Two of these make one rotor of a toy drone, turning anticlockwise seen from above. Heights are from the lower hub plate's top face, and radii from the rotor axis.

- Pivot: a 3.0 mm post (3.07 at its foot) at radius 6, in a gap 3.2 mm high between two plates, at most 7 mm wide, that end by radius 9.4.
- A stem 3.4 mm across stands on the rotor axis.
- The blade flies open by itself, and folds at least 92° by hand.
- The next rotor's axis is 114 mm away, and its blades are as long.
- The arm below rises to 3 mm under the datum at radius 52.
- Each blade lifts 0.23 N at 8,400 rpm, with as little torque as possible.
- It strikes walls and fingers, and must not splinter.
- 800,000 a year.

Splintering rules out stiff, brittle plastics. Polypropylene bends and springs back, and its low density keeps the pull on the pivot small: 0.46 g at 24 mm radius and 880 rad/s gives about 8.5 N. Round the eye, 7 mm² carries that at little over 1 MPa.

The tip is at radius 52.4 mm, which leaves about 9 mm to the next rotor. The blade is widest near the root, 13.9 mm in plan at radius 16.8, and narrows to 8 mm near the tip. Its pitch falls from about 18° to 13° on the way out, because the tip moves faster. The section is a cambered plate about 0.8 mm thick, with a round nose and a trailing edge thinned to 0.4 mm, which still fills in the mould.

The root is a rounded lug, 5.6 mm wide and 3.0 thick. Its 3.25 mm hole is loose on the post, so the blade swings out freely. The mould is gated at the eye.

The part in build123d (millimetres):

```python
"""Blade CCW."""

import math
from functools import cache
from types import SimpleNamespace as Sizes
from build123d import *

PLAY = 0.1
HUB = Sizes(long=18.8, wide=7, plate=1.9, gap=3.2, base=1.2, pivot=6, post=3, socket=0.9, stem=3.4, seat=1.4, boss=2.3)
BLADE_ROWS = [
    (10.5, -2.4, -3.0, 2.6, -4.3, 0.15, 1.3),
    (15, -5.7, -2.2, 6.9, -6.5, 0.8, 1.1),
    (16.8, -5.7, -2.2, 8.2, -6.8, 0.9, 0.9),
    (34, -4.8, -3.0, 6.1, -6.3, 0.7, 0.8),
    (51.6, -3.9, -3.9, 4.1, -5.8, 0.45, 0.8),
    (52.4, -3.2, -4.0, 3.4, -5.6, 0.35, 0.8),
]
BLADE = Sizes(eye=5.6, lug=15.8, taper=0.1, land=0.4, swing=(-126, 118), stow=92)


def slope(degrees):
    return math.tan(math.radians(degrees))


def peg(d, z0, z1, at=(0, 0), draft=0):
    """A round boss or core pin, d across at z0, narrowing toward z1 by draft."""
    plane, long = Plane((at[0], at[1], z0), x_dir=(1, 0, 0), z_dir=(0, 0, z1 - z0)), abs(z1 - z0)
    return Solid.make_cone(d / 2, d / 2 - long * slope(draft), long, plane) if draft else Solid.make_cylinder(d / 2, long, plane)


def camber_line(row):
    """The middle line of a section, from the centre of its round nose to its trailing edge."""
    radius, lead_y, lead_z, trail_y, trail_z, camber, thick = row
    x = radius - HUB.pivot
    return Edge.make_three_point_arc((x, lead_y + thick / 2, lead_z), (x, (lead_y + trail_y) / 2, (lead_z + trail_z) / 2 + camber), (x, trail_y, trail_z))


def blade_section(row):
    """A cambered plate with a round leading edge, which tapers to a narrow land at the trailing edge."""
    line, half, land = camber_line(row), Vector(0, 0, row[-1] / 2), Vector(0, 0, BLADE.land / 2)
    spots = [line @ share for share in (0, 0.4, 1 - BLADE.taper)]
    upper, lower = [point + half for point in spots], [point - half for point in reversed(spots)]
    tail = [upper[-1], line @ 1 + land, line @ 1 - land, lower[0]]
    return Wire([Edge.make_three_point_arc(*upper), *(Edge.make_line(a, b) for a, b in zip(tail, tail[1:])), Edge.make_three_point_arc(*lower),
        Edge.make_three_point_arc(lower[-1], spots[0] - (0, half.Z, 0), upper[0])])


@cache
def clockwise_blade():
    """The mirror image of this part, built about its pivot (radius 6); its leading edge is on -y.
    Its z = 0 is the upper plate's top face, 5.1 above the brief's datum."""
    long, top, low = BLADE.lug - HUB.pivot + BLADE.eye / 2, -HUB.plate - PLAY, PLAY - HUB.plate - HUB.gap
    with BuildPart() as blade:
        with BuildSketch(Plane.XY.offset(low)):
            with Locations((long / 2 - BLADE.eye / 2, 0)):
                SlotOverall(long, BLADE.eye)
        extrude(amount=top - low)
        chamfer(blade.faces().sort_by(Axis.Z)[-1].edges(), 0.4)
        add(Solid.make_loft([blade_section(row) for row in BLADE_ROWS], ruled=True))
        add(peg(HUB.post + 0.25, 0, -8), mode=Mode.SUBTRACT)
    return blade.part


part = clockwise_blade()
side = -1

with BuildPart() as piece:
    add(part)
    if side < 0:
        mirror(about=Plane.XZ, mode=Mode.REPLACE)

result = piece.part
```
